Inside a vacuum furnace, a stack of thin shields and ceramic rings is lined up on three of these, parallel to the axis at 19.8 mm radius and 120° apart. Each starts in an M2 hole, 6 mm deep and vented, in a cool base plate; from that plate's front face the last ring ends at 186 mm, a 5 mm spacer follows it, and the underside of the furnace's crown lies at 193 mm. Rings, shields and spacers all have 2.2 mm holes and are slid on from the front. A filament at up to 1,300 °C runs close by, so the stack grows up to 1.1 mm more than the can that carries the crown (an estimate to be tested). The pressure is 1e-10 mbar, and 180 are needed a year.

Each rod has to keep the stack in line beside a filament at 1,300 °C, and be free to grow. I use tantalum wire, which stays solid and hardly evaporates at that heat. It is cut to length and threaded M2 at its foot.

The 2 mm diameter suits both the tapped hole and the 2.2 mm holes of the stack. With no head or step, every ring and spacer slides on from the front and comes off the same way.

The length is 196 mm. Of this, 5 mm is screwed into the base plate, and 191 mm stands above it, level with the end of the last spacer. That leaves 2 mm to the crown. Hot, the rod uses up to 1.1 mm of it, so it doesn't push the crown off its can. A rod fixed at both ends would bow and carry the rings with it.

The part in OpenSCAD (millimetres):

```openscad
// Tie rod. Its foot is at z = 0, 5 mm behind the base plate's front face, and z runs toward the crown.
// Names that end in _AT are distances from the face of the furnace's mounting flange.

$fn = 96;

JACKET_AT = 114;
JACKET_L = 213;
RIM = 2.5;
SPIGOT = 2.5;
LINER_SPIGOT = 2;
COLLAR = 2;
REAR_T = RIM + SPIGOT + COLLAR + LINER_SPIGOT;
CROWN_AT = JACKET_AT + JACKET_L + 1;  // the crown's underside
STACK_PLAY = 2;
STEP_TOPS = [2, 8, 10, 12];
BASE_AT = JACKET_AT + REAR_T;
BASE_T = STEP_TOPS[len(STEP_TOPS) - 1];
STACK_AT = BASE_AT + BASE_T;
ROD_D = 2;
ROD_THREAD = 5;
ROD_L = CROWN_AT - STACK_PLAY - (STACK_AT - ROD_THREAD);

cylinder(d = ROD_D, h = ROD_L);
```
